- The frame-side half of a drone arm's fold joint. Datum: the joint face, square to the arm's axis; distances run back toward the frame.
- It is bonded into a tube of 45 mm outside and 42 mm bore that ends 35 mm behind the face. An M4 screw enters through the tube's top at 43 mm. An M4 × 8 cap screw stands on the fork's top at 23 mm.
- The other half is 45 mm across, bevelled to a 41 mm face, and has a knuckle 16.5 mm wide, rounded at 6 mm about a 6 × 28 mm pin. The pin lies 6 mm behind the face and 12.5 mm to one side of the axis. A disc spring beside the knuckle takes 0.7 mm.
- The arm swings 90° toward the pin's side and must stop there.
- A lock sleeve with an M45 × 3 thread covers the first 12 mm. It comes over from a like thread on the other half, which is cut 0.5 mm thin.
- Locked, the joint bears 117 N m.
- A 12 mm bundle of leads passes through the middle.
- Spray and dust. 1,800 a year.

Nearly everything here is round about the arm's axis, so the fork is turned from 6061-T6, then milled for the knuckle, drilled and anodised.

From the face back come 12 mm of M45 × 3 thread, a 41 mm relief where the thread runs out, a 48 mm collar that the tube butts against, and a spigot 50 mm long. The spigot is 41.7 mm across, which leaves 0.3 mm on the diameter for adhesive. The lead bore is 18 mm at the joint and opens to 32 and 38 mm behind, which saves weight.

The sleeve passes from one thread to the other, so both must run on as one across the closed joint; left to chance, most forks would jam it. On both halves the thread's groove, run on to the joint face, must meet it on the pin's side within 10°. Together that shifts the threads by 0.17 mm at most, and the play allows 0.25 mm each way. The slot and the pin hole are therefore milled at a set angle to the thread.

The slot is 17.2 mm wide for knuckle and spring, and 12.5 mm deep, 0.5 mm more than the knuckle reaches. The pin hole is 5.99 mm for a light press; each end of the pin sits 5.4 mm deep in its ear.

Beside the pin the fork is cut back to a flat 18.5 mm from the axis. The folded half's face comes to rest on it at 90°. A second M4 hole, in the collar, takes the cap screw.

CAD program (build123d, mm):

```python
"""Hinge fork. The pin lies along X. The flat beside it stops the folded arm.

The joint face is at z = 0 and Z points away from the frame, so distances behind the face are negative. The arm's top is at -X.
"""

from build123d import *

LEAD_IN = 0.5
BOND_PLAY = 0.3
INNER_D = 45
TUBE_WALL = 1.5
LOCK_D = 45
PIN_D = 6
PIN_Y = 12.5
KNUCKLE_R = 6
TONGUE_W = 16.5
FOLD_SPRING_ROOM = 0.7
FORK_SLOT, PIN_GRIP = TONGUE_W + FOLD_SPRING_ROOM, 0.01
FORK_BORE = 18
SLOT_DEPTH, STOP_DEPTH = 12.5, 16.5
COLLAR_D, COLLAR_Z, FORK_THREAD, RELIEF_D, SPIGOT_L = 48, (-35, -17), 12, 41, 50
FORK_SCREW_Z, STUD_Z = -43, -23
SPIGOT_R = INNER_D / 2 - TUBE_WALL - BOND_PLAY / 2
FORK_END = COLLAR_Z[0] - SPIGOT_L
FORK_SECTION = [
    (FORK_BORE / 2 + 1, 0), (LOCK_D / 2 - 2, 0), (LOCK_D / 2, -2), (LOCK_D / 2, -FORK_THREAD), (RELIEF_D / 2, -FORK_THREAD),
    (RELIEF_D / 2, COLLAR_Z[1]), (COLLAR_D / 2 - LEAD_IN, COLLAR_Z[1]), (COLLAR_D / 2, COLLAR_Z[1] - LEAD_IN),
    (COLLAR_D / 2, COLLAR_Z[0]), (SPIGOT_R, COLLAR_Z[0]), (SPIGOT_R, FORK_END + 1), (SPIGOT_R - LEAD_IN, FORK_END),
    (19, FORK_END), (19, -52), (16, -49), (16, -18), (FORK_BORE / 2, -18), (FORK_BORE / 2, -1)]


def turned(section):
    """A half section (radius, z) revolved about Z."""
    with BuildPart() as part:
        with BuildSketch(Plane.XZ):
            Polygon(*section, align=None)
        revolve(axis=Axis.Z)
    return part.part


def rod(d, start, along, length):
    return Solid.make_cylinder(d / 2, length, Plane(origin=start, z_dir=along))


with BuildPart() as part:
    add(turned(FORK_SECTION))
    with BuildSketch(Plane.YZ):
        with Locations((PIN_Y, -STOP_DEPTH)):
            Rectangle(LOCK_D / 2, STOP_DEPTH, align=(Align.MIN, Align.MIN))
        with Locations((PIN_Y + KNUCKLE_R, 0)):
            RectangleRounded(LOCK_D, LOCK_D, KNUCKLE_R, align=(Align.MAX, Align.MAX), mode=Mode.SUBTRACT)
    extrude(amount=LOCK_D / 2, both=True, mode=Mode.SUBTRACT)
    Box(FORK_SLOT, LOCK_D, SLOT_DEPTH, align=(Align.CENTER, Align.MIN, Align.MAX), mode=Mode.SUBTRACT)
    add(rod(PIN_D - PIN_GRIP, (-LOCK_D / 2, PIN_Y, -KNUCKLE_R), (1, 0, 0), LOCK_D), mode=Mode.SUBTRACT)
    for z in (FORK_SCREW_Z, STUD_Z):
        add(rod(4, (0, 0, z), (-1, 0, 0), COLLAR_D), mode=Mode.SUBTRACT)

result = part.part
```
